An ammonia vessel's outlet pipe rises vertically and carries a check valve and a stop valve, stacked on top of each other. This part joins the pipe to the stack.

- Pipe: 88.9 mm outside, 77.9 mm bore, welded to the part's underside.
- Stack: eight M16 studs, 220 mm long, on a 200 mm circle, the first 22.5° from the vessel's axis. They run up through the stop valve's 235 mm flange to nuts on top.
- The check valve and its flat gasket, 183.5 mm outside and 78 mm bore, sit directly on the part. The studs centre them.
- Pressure: 21 bar. If gas reached the gasket's outer edge, it would pull on the studs with 55 kN in all.
- 60 are needed each year.

The stack is built upward, one piece at a time, so I want the studs standing before anything else goes on. The holes are therefore tapped M16 right through, and the only nuts are on top. The plate is 25 mm thick, which takes 22 mm of stud with a little to spare. At 55 kN each stud carries 6.9 kN, or 44 MPa.

Mild steel plate suits the weld to the pipe. The disc is cut out, faced, drilled and tapped. Its 235 mm diameter matches the valve's flange, and the 78 mm bore runs on from the pipe without a step that matters.

At worst the whole 55 kN acts between the studs and the pipe, 55.5 mm further in. Round the pipe the plate then bends at no more than 55,000 × 55.5 / (π × 88.9 × 25² / 6) = 105 MPa, before the gasket's preload is added.

The model, in OpenSCAD:

```openscad
// Discharge flange.

$fn = 192;

DISCHARGE_BORE = 78;
STACK_D = 235;
STACK_T = 25;

od = STACK_D;
bore = DISCHARGE_BORE;
t = STACK_T;
d = 16;

bolt_circle = 200;
bolt_count = 8;
eps = 0.1;

module bolt_holes() {
    for (i = [0 : bolt_count - 1])
        rotate([0, 0, 22.5 + i * 360 / bolt_count])
            translate([bolt_circle / 2, 0, -eps])
                cylinder(d = d, h = t + 2 * eps);
}

difference() {
    cylinder(d = od, h = t);
    translate([0, 0, -eps])
        cylinder(d = bore, h = t + 2 * eps);
    bolt_holes();
}
```
